Datum: the middle of the wheel clamp in plan; x forward, y outward.
- Job: in a swing arm of an indoor drive base, carry the clamp that holds a drive wheel's fixed axle.
- It joins two upright steel cheeks, 6 mm thick, with inner faces at y = -35.5 and y = +20.5.
- Below it sits an axle seat, 60 (x) × 40 (y). Four M6 screws come up through the seat at x = ±22, y = ±13. Two 6 mm dowels at x = ±22, y = 0 locate it.
- On top stands a rubber buffer, 25 mm across, at x = 0, y = -21. Its M6 stud is 7 mm long.
- Load: 350 N upward from the tyre at y = +83, with knocks of about three times that at door sills.
- Dry indoor use. 600 a year.

The tyre stands well outboard, so the pad mainly takes a moment: 350 × 83 = 29 N m.

I cut it from 8 mm S355 by laser. It is 62 mm long, 1 mm past the seat at each end. Across a row of screw holes 50 mm of width remains. Even if that section took the whole moment, it would see 29,000 / 533 = 54 MPa, which leaves room for the threefold knock.

The plate fills the 56 mm between the cheeks. A tab 30 mm wide reaches 6 mm into each cheek, so the parts locate themselves for welding and the weld isn't the only thing carrying the load.

Eight millimetres also suits the threads. The buffer's 7 mm stud ends inside the plate and can't lift the seat off its face. Threads and dowel holes are cut after welding, so that weld distortion doesn't move the axle.

CAD program (FreeCAD, mm):

```python
"""Axle pad."""

import FreeCAD as App
import Part
from FreeCAD import Vector

SIDES = (1, -1)  # outward, inward; also front, rear
PIVOT_Y = 168
CLAMP_Y = 175.5
BUFFER_Y = 154.5
CHEEK_T = 6
CHEEK_GAP = 56
PAD_T = 8
TAB_L = 30
AXLE_PAD_L = 62
CLAMP_BOLTS = (44, 26)
DOWEL_D = 6


def grid(size, at=(0, 0)):
    return [(at[0] + i * size[0] / 2, at[1] + j * size[1] / 2) for i in SIDES for j in SIDES]


def along(at, size):
    """Two points that lie size = (dx, dy) apart."""
    return [(at[0] + s * size[0] / 2, at[1] + s * size[1] / 2) for s in SIDES]


CLAMP_HOLES, DOWELS = grid(CLAMP_BOLTS), along((0, 0), (CLAMP_BOLTS[0], 0))
AXLE_BUFFER = (0, BUFFER_Y - CLAMP_Y)


def block(length, width):
    return Part.makeBox(length, width, PAD_T, Vector(-length / 2, -width / 2, -PAD_T / 2))


def pad(length):
    """Lies between the cheeks, with a tab into each."""
    plate = block(length, CHEEK_GAP)
    return plate.fuse(block(TAB_L, CHEEK_GAP + 2 * CHEEK_T)).removeSplitter()


def hole(at, diameter):
    return Part.makeCylinder(diameter / 2, PAD_T + 2, Vector(at[0], at[1], -PAD_T / 2 - 1))


plate = pad(AXLE_PAD_L).translated(Vector(0, PIVOT_Y - CLAMP_Y, 0))
holes = [hole(at, 6) for at in CLAMP_HOLES + [AXLE_BUFFER]]
holes += [hole(at, DOWEL_D) for at in DOWELS]

result = plate.cut(holes)
Part.show(result)
```
